One fixed body for two vertical carriages, objective above and condenser below. Datum: optical axis, z from the table.

It bolts to a column's flat at y 148: M4 threads at x ±24, z 145, 247, 346. Behind the flat is a slot 40.4 wide, to y 167.5, from z 140.5 to 352. Rail pairs 75 long, 12 wide and 6 deep sit at x ±22, y 131, centred at z 305.5 and 193, on M2 screws at x ±25.5, 30 apart. The left rails need preload.

Two drives, 28 square, lie on y 149, at z 252.5 to 343 and 156 to 246, with M3 threads in their backs at (x, z) = (7, 299.3), (−7, 259.2), (−7, 199.2), (7, 239.3). They go in from the front, leads plugged. Cables leave rearward at x 16.3, z 277 and x −16.3, z 221.5. A stop plate takes M4 screws on the right at y 142, z 205 and 217. Carriages pass at y 127.5 with up to 20 N each. 150 a year.

Objective and condenser must travel parallel, so both pairs of rail seats are milled in one piece and one clamping, at y 134. It is 6061 aluminium, 62 mm wide and 216 mm long.

The drives are deeper than the 20 mm body. A rib 40 mm wide therefore reaches 18 mm into the column's slot and takes them, with a 3 mm floor behind for their countersunk M3 screws. The drives lie nose to nose in one long bay, 28.3 mm wide, relieved round the motors so that these hang on their pilots alone. Cable ways beside the bay are open to the front, since the leads are already plugged in.

The six M4 screws to the column are sunk to leave 8 mm of grip. Their heads end 2 mm below the rail seats, so rails can pass over them. Behind the left rails the seat has 0.3 mm of relief, and M2.5 set screws through the 2.7 mm wall give the preload.

CAD program (CadQuery, mm):

```python
"""Vertical slide. The fixed body of focus and condenser slides; its rib reaches into the column."""

import math
import cadquery as cq

PITCH = {2: 0.4, 2.5: 0.45, 3: 0.5, 4: 0.7, 5: 0.8, 6: 1.0, 8: 1.25}
CLEARANCE = {2: 2.4, 2.5: 2.9, 3: 3.4, 4: 4.5, 5: 5.5, 6: 6.6, 8: 9.0}
COUNTERBORE = {3: 6.0, 4: 7.5, 5: 9.5, 6: 11.0, 8: 14.0}
CARBIDE_POINT = 140
NEMA_FACE = 28
UP, DOWN, FRONT = (0, 0, 1), (0, 0, -1), (0, -1, 0)
FOCUS_TRAVEL = 26
LONG_MOTOR = 34
HALF = NEMA_FACE / 2
LEAD_WAY, LEAD_DEPTH = 18.6, 5  # the lead's way runs the motor's whole length, this far beside and under its axis
MOTOR_WALL = 13
BEARING_WALL = 6
NUT_L = 7
OVERTRAVEL = 0.3
BAY = HALF + 0.15  # half the width of the slot that takes a drive
BAY_FLOOR = 3
SMALL = dict(high=6, wide=12, line=3.5, holes=(-30, 0, 30))
RELIEF = 0.3  # behind the rail that the preload screws set
GAP = 0.5  # between plates that pass each other
COLUMN_FLAT = 148
VERTICAL_W, VERTICAL_Z, VERTICAL_FACE, RIB_W, RIB_BACK = 62, (137, 353), 128, 40, 166
VERTICAL_RAIL_X, VERTICAL_RAIL_Y, VERTICAL_AXIS_Y = 22, 131, 149
VERTICAL_BOLTS = [(x, z) for x in (-24, 24) for z in (145, 247, 346)]
LIFT_NUT = 26.5
FOCUS_Z, FOCUS_RANGE, CONDENSER_Z, CONDENSER_RANGE = 312, (-19.5, 6.5), 182, (-2, 24)  # the focus ends before the objective meets the cover slip
FOCUS_MID, CONDENSER_MID = FOCUS_Z + sum(FOCUS_RANGE) / 2, CONDENSER_Z + sum(CONDENSER_RANGE) / 2
STOP_SCREWS = [(142, 205), (142, 217)]


def window(travel):
    """Half the room between a drive's two walls."""
    return (travel + NUT_L) / 2 + OVERTRAVEL


def motor_end(travel):
    """How far a drive reaches behind its origin."""
    return window(travel) + MOTOR_WALL + LONG_MOTOR


def frame_screws(travel):
    return [(-window(travel) - 3.5, 7), (window(travel) + BEARING_WALL / 2, -7)]


FOCUS_DRIVE = cq.Plane((0, VERTICAL_AXIS_Y, FOCUS_MID - LIFT_NUT), DOWN, FRONT)
CONDENSER_DRIVE = cq.Plane((0, VERTICAL_AXIS_Y, CONDENSER_MID + LIFT_NUT), UP, FRONT)


def span(size):
    return size if isinstance(size, tuple) else (-size, size)


def block(x, y, z, frame="XY"):
    """A box between limits (one number: to each side of 0)."""
    (x0, x1), (y0, y1), (z0, z1) = (span(s) for s in (x, y, z))
    return (
        cq.Workplane(frame)
        .transformed(offset=(x0, y0, z0))
        .box(x1 - x0, y1 - y0, z1 - z0, centered=False)
    )


def motor_room(drive, travel, r):
    """Relieves a bay under and beside the motor, which hangs on its pilot alone."""
    room = block((-motor_end(travel) - GAP - r, r - window(travel) - MOTOR_WALL), BAY + GAP, HALF + GAP, drive)
    return room.edges("|Y").fillet(r)


def tapped(body, plane, spots, d, depth):
    """Blind tapped holes: the thread, then the core drill's run-on and point."""
    pitch = PITCH[d]
    core, run_on = round((d - pitch) * 20) / 20, 2 * pitch
    tip = core / 2 / math.tan(math.radians(CARBIDE_POINT / 2))
    cutter = (
        cq.Workplane("XZ")
        .polyline([
            (0, 0),
            (d / 2, 0),
            (d / 2, -depth),
            (core / 2, -depth),
            (core / 2, -depth - run_on),
            (0, -depth - run_on - tip),
        ])
        .close()
        .revolve(360, (0, 0, 0), (0, 1, 0))
        .val()
    )
    return body.copyWorkplane(plane).pushPoints(spots).cutEach(lambda loc: cutter.moved(loc), True)


VERTICAL_SEAT = VERTICAL_RAIL_Y + SMALL["high"] / 2
VERTICAL_LANE = VERTICAL_AXIS_Y - HALF
VERTICAL_BOLT_SEAT = COLUMN_FLAT - 8
RIB_Z = (VERTICAL_Z[0] + 4, VERTICAL_Z[1] - 1.5)

half, wall = VERTICAL_W / 2, VERTICAL_RAIL_X + SMALL["wide"] / 2
floor, reach = VERTICAL_AXIS_Y + HALF, motor_end(FOCUS_TRAVEL)

seat = cq.Workplane("XZ", origin=(0, VERTICAL_SEAT, 0))
back = cq.Workplane("ZX", origin=(0, floor + BAY_FLOOR, 0))
left = cq.Workplane("ZY", origin=(-half, 0, 0))
right = cq.Workplane("YZ", origin=(half, 0, 0))

body = block(half, (VERTICAL_FACE, COLUMN_FLAT), VERTICAL_Z)
body = body.union(block(RIB_W / 2, (COLUMN_FLAT, RIB_BACK), RIB_Z).edges("|Y").fillet(6.5))
body = body.cut(block((-wall - RELIEF, wall), (VERTICAL_FACE, VERTICAL_SEAT), VERTICAL_Z))
body = body.cut(block(VERTICAL_RAIL_X + 0.4, (VERTICAL_FACE, VERTICAL_LANE), VERTICAL_Z))
bay_z = (CONDENSER_DRIVE.origin.z - reach, FOCUS_DRIVE.origin.z + reach)
body = body.cut(block(BAY, (VERTICAL_FACE, floor), bay_z).edges("|Y").fillet(5.5))

for drive in (FOCUS_DRIVE, CONDENSER_DRIVE):  # cable ways, open to the front so that a drive goes in with its leads plugged
    body = body.cut(motor_room(drive, FOCUS_TRAVEL, 5.5))
    body = body.cut(block((-reach - 2, 0), (0, LEAD_WAY), (-LEAD_DEPTH, HALF), drive).edges("|Y").fillet(3.3))
    body = body.cut(block((-20, 11), (11, LEAD_WAY), (VERTICAL_AXIS_Y - RIB_BACK, HALF), drive).edges("|Y").fillet(3.3))

body = (
    body.copyWorkplane(seat)
    .pushPoints(VERTICAL_BOLTS)
    .cboreHole(CLEARANCE[4], COUNTERBORE[4], VERTICAL_BOLT_SEAT - VERTICAL_SEAT, COLUMN_FLAT - VERTICAL_SEAT)
)

for mid, drive in ((FOCUS_MID, FOCUS_DRIVE), (CONDENSER_MID, CONDENSER_DRIVE)):
    rail_screws = [(s * (VERTICAL_RAIL_X + SMALL["line"]), mid + z) for s in (-1, 1) for z in SMALL["holes"]]
    body = tapped(body, seat, rail_screws, 2, 5)
    spots = [drive.toWorldCoords(s) for s in frame_screws(FOCUS_TRAVEL)]
    body = (
        body.copyWorkplane(back)
        .pushPoints([(s.z, s.x) for s in spots])
        .cskHole(CLEARANCE[3], 2.24 * 3, 90, BAY_FLOOR)
    )
    body = (
        body.copyWorkplane(left)
        .pushPoints([(mid + z, VERTICAL_RAIL_Y) for z in SMALL["holes"]])
        .hole(2.5, half - wall - RELIEF)
    )

body = tapped(body, right, STOP_SCREWS, 4, 9)

result = body
```
